We need the front closure of an 8 mm air cylinder. It guides the piston rod, houses its seal and takes the blow at the end of the outward stroke.

Take the outer face as zero and measure inward. The housing is 9.0 mm across to a step at 3.4 mm, where a cone at 30° to the axis leads the O-ring in; from 3.81 mm it is 8.53 mm. An air hole starts at 8.65 mm. A support ring, 8.9 mm across with a 4.2 mm hole, bears on the outer face, keeps the seal in and is held by a snap ring. The rod is 3.98 mm, ground. The bought seal is a U-ring 4 x 7 x 2.1 mm, put in from the outer face with its lips inward; an O-ring 6.8 x 1 mm seals the housing. A rubber ring on the rod, 6.5 mm across, must land on the inner face at 7.4 mm.

Air at 0.7 MPa; allow 200 N for the blow. The rod's far joint floats, so side load is small. 3,000 a year.

All surfaces are round and share one axis, so the cover is turned from 6061-T6 bar and anodised. The spigot and the rod hole are turned in one chucking, which keeps the rod central in the housing.

An 8.9 mm flange, 3.3 mm thick, stops 0.1 mm short of the step, so air pressure seats the cover on its support ring. The 8.45 mm spigot carries the O-ring groove. With a root of 6.95 mm, the 1 mm cord is squeezed to 0.79 mm. A 30° lead-in eases the spigot into its seat.

The seal pocket is 7 mm across and 2.4 mm deep, which leaves the 2.1 mm seal 0.3 mm free. Behind it, 4.7 mm of a 4.03 mm hole guides the rod. With so little side load, anodised aluminium can serve as the bearing without a separate bush. Between the hole and the O-ring groove there is 1.46 mm of metal.

The model, in build123d:

```python
"""Rod cover. Z runs inward from its outer face.

FRONT_STEP, FRONT_GROOVE, SUPPORT_X, COVER_X and COVER_END count from the housing's front face, 6.1 mm further out."""

import math
from build123d import *

ROD_D = 4
LEAD_IN = 0.3                               # chamfer where pieces go into one another
MOUTH_D = 9
FRONT_STEP = 9.5
FRONT_GROOVE = 3.3
CLIP_T = 0.8
FLANGE_D, SPIGOT_D = 8.9, 8.45
SEAT_PLAY = 0.1                                         # at the housing's step, while the air holds the cover against its support ring
ROD_HOLE = ROD_D + 0.03
ORING_ROOT = 6.95
ORING_GROOVE_W = 1.3
ORING_LAND = 1.2                                        # from a flange to its O-ring groove
SUPPORT_X = FRONT_GROOVE + CLIP_T
SUPPORT_T = 2
COVER_X, COVER_END = SUPPORT_X + SUPPORT_T, 13.5        # the cover's outer and inner faces
SEAL_POCKET_D = 7
SEAL_POCKET_L = 2.4


def half_section(outline):
    """Half the section of a round piece from (diameter, z) corners, to revolve about Z."""
    with BuildSketch(Plane.XZ) as section:
        with BuildLine():
            Polyline(*[(d / 2, z) for d, z in outline], close=True)
        make_face()
    return section.sketch


def step(d, z0, z1, first=LEAD_IN, last=LEAD_IN):
    """One diameter from z0 to z1, with a chamfer at either end; those of a hole are negative."""
    return ([(d - 2 * first, z0)] if first else []) + [(d, z0 + abs(first)), (d, z1 - abs(last))] + ([(d - 2 * last, z1)] if last else [])


def spigot(z0, z1):
    """The part of the cover that enters the housing's 8.53 mm seat, with a 30 degree lead-in."""
    return [(SPIGOT_D, z0), (SPIGOT_D, z1 - 0.5), (SPIGOT_D - math.tan(math.radians(30)), z1)]


COVER_FLANGE, COVER_L = FRONT_STEP - SEAT_PLAY - COVER_X, COVER_END - COVER_X
COVER_OUTLINE = step(FLANGE_D, 0, COVER_FLANGE, last=0) + spigot(COVER_FLANGE, COVER_L)


def bored(d, length, first=LEAD_IN, last=LEAD_IN):
    """A hole through a turned piece, from its far end back to z = 0."""
    return step(d, 0, length, -first, -last)[::-1]


def groove(root, z, width):
    """Section of a groove down to the diameter root, from z on."""
    return half_section([(root, z), (MOUTH_D, z), (MOUTH_D, z + width), (root, z + width)])


pocket = [*bored(ROD_HOLE, COVER_L)[:2], (ROD_HOLE, SEAL_POCKET_L), (SEAL_POCKET_D, SEAL_POCKET_L), (SEAL_POCKET_D, LEAD_IN), (SEAL_POCKET_D + 2 * LEAD_IN, 0)]
with BuildPart() as cover:
    revolve(half_section(COVER_OUTLINE + pocket), Axis.Z)
    revolve(groove(ORING_ROOT, COVER_FLANGE + ORING_LAND, ORING_GROOVE_W), Axis.Z, mode=Mode.SUBTRACT)

result = cover.part
```
